This pin joins a hydraulic ram to the lifting arm of our positioner. The same pin serves the joint at the arm's nose. Four per machine, 80 a year.

It passes two arm plates, each 25 mm thick, with 60 mm bores and outer faces 290 mm apart. Between them lies the ram's eye, 236 mm wide, with a self-lubricating liner; at the nose it is greased bronze. The ram pushes with up to 190 kN, and the joint swings slowly under load.

The pin must not turn in the plates or wander. From the bore's edge the outer plate has a notch, 10.5 mm wide, 13 deep from its face and reaching 37.5 mm from the axis. The pin goes in from outside before the side guard is fitted; afterwards 60 mm of room remains there, and beyond the inner plate there is 30. Fitters must be able to take it out after years in the dust.

Shear is mild: 190,000 / (2 × 2818) = 34 N/mm². Bending decides. If the eye spreads its load evenly, the middle sees 7.0 kN m on 21,100 mm³, about 330 N/mm². Plain structural steel would be at its yield, so the pin is quenched and tempered 42CrMo4. It is turned, then induction hardened and ground, because liner and bronze need a hard, smooth partner.

The shank is 59.9 mm, 0.1 under the bore, and 292 long. A 78 mm collar stops it outside. At the inner end an M50 × 1.5 thread takes a lock nut that seats on the shank's shoulder, so that tightening it does not squeeze the plates together. A shank only as long as the plates are wide would not do: if the welded arm came out 1 or 2 mm over 290, the nut would meet the plate first and pull it in. With 292 the pin can shift by 2 mm, and its dowel stays in the notch. The end is 17 mm long and reaches 19 beyond the plate, within the 30. The nut is 14 thick and needs 33 to pass the end, so it goes on and comes off with the pin drawn 5 mm out, its dowel still in the notch.

A 10 mm hole, 6.5 mm under the collar, takes a pressed-in dowel that lies in the plate's notch and stops rotation. The head is a hexagon, 65 across flats, so that a stuck pin can be worked loose with a spanner once it is drawn clear of the notch. Spanners go from 65 to 70, and 66 would be too big for the one and loose in the other. A stuck pin must first be drawn the 11.5 mm that free the dowel, but the collar lies flat on the plate, and the 11 mm left behind the inner end are too few to strike it. So the centre hole in the head has an M20 thread behind a 60° mouth, 25 deep from the head's face. It ends above the dowel's hole, and its drill passes that hole with 2.8 mm between them. With the side guard off, a slide hammer or a puller draws the pin. Centre holes at both ends serve turning and grinding.

The part in OpenSCAD (millimetres):

```openscad
// Arm pin.

$fn = 96;
eps = 0.01;

PLATE = 25;
CHEEK = 20;
GAP = 5;
CHEEK_IN = 65;
CARRIER_IN = CHEEK_IN + CHEEK + GAP;
CARRIER_OUT = CARRIER_IN + PLATE;
ARM_IN = CARRIER_OUT + GAP;
PIN = 60;
PIN_PLAY = 0.1;
LEAD_IN = 1;
COLLAR_D = 78;
COLLAR_H = 6;
PIN_HEAD_D = 74;
PIN_HEAD_H = 18;
PIN_FLATS = 65;
PIN_CENTRE = 6;
PIN_THREAD = 50;
PIN_END = 17;
RELIEF_D = 47.6;
RELIEF_W = 3;
WELD_SPARE = 2;  // the shank is this much longer than the plates are wide, so that the nut seats on it even if the arm comes out wide
PULL_THREAD = [20, 25, 17.5, 31];  // M20 in the head, for a slide hammer or a puller
PULL_MOUTH = 26;
PEG = 10;  // a dowel under the collar keeps each pin from turning
PEG_L = 20;
PEG_DROP = 6.5;
PEG_OUT = 35;

// The room of a blind hole from z = 0 down: tapped or reamed to depth, drilled on to core_depth, and the drill's point.
module blind_hole(d, depth, core, core_depth) {
    rotate_extrude()
        polygon([
            [0, 0], [d / 2, 0], [d / 2, -depth], [core / 2, -depth],
            [core / 2, -core_depth], [0, -core_depth - 0.3 * core]
        ]);
}

PIN_TOP = COLLAR_H + PIN_HEAD_H;
PIN_CROWN = 3;
PEG_DEPTH = PIN / 2 + PEG_L - PEG_OUT;
PEG_HOLE = [PEG, PEG_DEPTH, PEG - 0.2, PEG_DEPTH + 0.5];
grip = 2 * (ARM_IN + PLATE) + WELD_SPARE;

r = (PIN - PIN_PLAY) / 2;
thread = PIN_THREAD / 2;
top = PIN_TOP;
shoulder = -grip;
end = -grip - PIN_END;
centre = PIN_CENTRE / 2 / tan(30);
mouth = PULL_MOUTH / 2 / tan(30);

module blank() {
    rotate_extrude()
        polygon([
            [0, top - mouth],
            [PULL_MOUTH / 2, top],
            [PIN_HEAD_D / 2 - PIN_CROWN, top],
            [PIN_HEAD_D / 2, top - PIN_CROWN],
            [PIN_HEAD_D / 2, COLLAR_H],
            [COLLAR_D / 2, COLLAR_H],
            [COLLAR_D / 2, 0],
            [r, 0],
            [r, shoulder + LEAD_IN],
            [r - LEAD_IN, shoulder],
            [RELIEF_D / 2, shoulder],
            [RELIEF_D / 2, shoulder - RELIEF_W],
            [thread, shoulder - RELIEF_W],
            [thread, end + LEAD_IN],
            [thread - LEAD_IN, end],
            [PIN_CENTRE / 2, end],
            [0, end + centre]
        ]);
}

// The room around the hexagon of the head.
module flats() {
    translate([0, 0, COLLAR_H])
        linear_extrude(height = PIN_HEAD_H + eps)
            difference() {
                circle(r = COLLAR_D);
                circle(r = PIN_FLATS / 2 / cos(30), $fn = 6);
            }
}

difference() {
    blank();
    flats();
    translate([PIN / 2, 0, -PEG_DROP])
        rotate([0, 90, 0])
            blind_hole(PEG_HOLE[0], PEG_HOLE[1], PEG_HOLE[2], PEG_HOLE[3]);
    translate([0, 0, top])
        blind_hole(PULL_THREAD[0], PULL_THREAD[1], PULL_THREAD[2], PULL_THREAD[3]);
}
```
